In a log grab, two link plates pull one jaw closed, each through its own short hinge. This is the hinge's axle. Distances are from the grab's middle plane.

- Link plate: 52 to 72 mm, with a greased bronze bush, 40 mm bore and 20 mm long, that turns on the axle.
- Jaw sleeve: 75 to 132 mm, 40 mm bore. The axle is fixed here by an 8 mm spring pin across it, at 103.5 mm.
- Pull of the link: up to 50 kN, square to the axle.
- A cylinder 92 mm across works between the link plates and must stay clear.
- A housing wall at 140 mm closes off the outside.
- The cross hole can't be seen during fitting.
- 300 a year.

A through pin would cross the cylinder's space, so each side gets its own axle, held at one end only. It is 80 mm long, from the link plate's inner face to the sleeve's outer end, and leaves 6 mm to the cylinder.

The link's pull acts 13 mm outside the sleeve. That makes 50 x 13 = 650 Nm at the sleeve's mouth, or 103 MPa in a 40 mm section, and somewhat more just inside. The bush presses with 63 MPa, so the surface must be hard and smooth: 42CrMo4, turned, induction-hardened and ground to 39.94 mm.

One 8 mm cross hole, 28.5 mm from the outer end, takes the spring pin well away from the bush. A 6 mm slot in that end lies in line with the hole and turns the axle until the two bores meet. Both ends have 2 mm chamfers.

CAD program (FreeCAD, mm):

```python
"""Crank pin. The origin is the middle of its length, 92 mm from the grab's middle plane; z points outward."""

import FreeCAD as App
import Part
from FreeCAD import Vector

PIN_PLAY = 0.06
LEAD_IN = 1
LOCK_D = 8
SLOT_WIDE = 6
SLOT_DEEP = 4
PIN_D = 40
AIR = 3
OUTER_Y = 132
GUIDE_T = 20
GUIDE_Y = 52


def make_pin(length, locks):
    """A slot in the upper end, in line with the cross hole, turns it until the spring pin goes in."""
    pin = Part.makeCylinder((PIN_D - PIN_PLAY) / 2, length, Vector(0, 0, -length / 2))
    pin = pin.makeChamfer(2 * LEAD_IN, [e for e in pin.Edges if isinstance(e.Curve, Part.Circle)])
    for z, d in locks:
        pin = pin.cut(Part.makeCylinder(d / 2, PIN_D, Vector(-PIN_D / 2, 0, z), Vector(1, 0, 0)))
    slot = Part.makeBox(PIN_D, SLOT_WIDE, SLOT_DEEP,
                        Vector(-PIN_D / 2, -SLOT_WIDE / 2, length / 2 - SLOT_DEEP))
    return pin.cut(slot)


SLEEVE_Y = GUIDE_Y + GUIDE_T + AIR
CRANK_LOCK = (OUTER_Y + SLEEVE_Y) / 2
CRANK_PIN_Y = (OUTER_Y + GUIDE_Y) / 2
CRANK_PIN = OUTER_Y - GUIDE_Y, ((CRANK_LOCK - CRANK_PIN_Y, LOCK_D),)

result = make_pin(*CRANK_PIN)
Part.show(result)
```
